Light from a room lamp falls through a gap above an alignment camera and spoils its picture; this part shuts the gap along the front and a little way back on both sides. Below the gap is the camera's fixed cover, open at the top, 99 mm wide and 158 deep.

Take the middle of the cover's front upper edge as datum. The underside of an aluminium shelf lies 48.5 mm above it and reaches from 2 to 42 mm behind it, and at least 99 mm to each side. Along its front the shelf has a flange 1.5 mm thick that hangs 16.5 mm below this underside. The part is carried by the shelf and mustn't touch the cover, which is fitted separately. The camera's lead leaves toward the back. There is no load but its own weight, in a cleanroom. Forty are needed a year.

The front and the first stretch of both sides need shutting, and the back must stay open for the lead, so the part is a plain channel, standing upright. I laser-cut it from 1.5 mm 5052 aluminium, which takes the two bends without cracking, weld it under the shelf and anodise both together.

It's 86 mm wide, which keeps it inside the width of the 99 mm cover. The sides run back 36 mm, nearly to the shelf's rear edge, so their whole upper edge can be welded. The front wall stands 1.5 mm behind the shelf's flange.

The height is 46.5 mm. In a gap of 48.5 mm that leaves 2 mm over the cover: enough for the two to be fitted apart without touching, and a narrow way for stray light.

CAD program (OpenSCAD, mm):

```openscad
// Camera hood. It hangs from the shelf and shuts the gap over the camera's cover against the room lamp.
// Its origin is the middle of its own front upper edge, 5 mm behind the cover's and 48.5 mm above it; x points back and z up.

$fn = 96;

SHEET = 1.5;
GAP = 2;
PORTAL_TOP = 1340;
SCOPE_COVER_Z = 1175;
SCOPE_COVER = [158, 230];
SCOPE_HOOD = [86, 36];

half = SCOPE_HOOD[0] / 2;
depth = SCOPE_HOOD[1];
bottom = SCOPE_COVER_Z + SCOPE_COVER[1] / 2 + GAP + SHEET - PORTAL_TOP;
eps = 0.01;

// Area within one skin of the bent sheet, with bend radius r, open end at x = end.
module bend_area(r, end) {
    bend = 2 * SHEET;  // the bends' centres lie this far inside the outer faces
    hull() {
        for (side = [-1, 1])
            translate([bend, side * (half - bend)]) circle(r);
        translate([bend, -(half - bend + r)])
            square([end - bend, 2 * (half - bend + r)]);
    }
}

// Sheet bent to a U; inner radius SHEET.
translate([0, 0, bottom])
    linear_extrude(height = -bottom)
        difference() {
            bend_area(2 * SHEET, depth);
            bend_area(SHEET, depth + eps);
        }
```
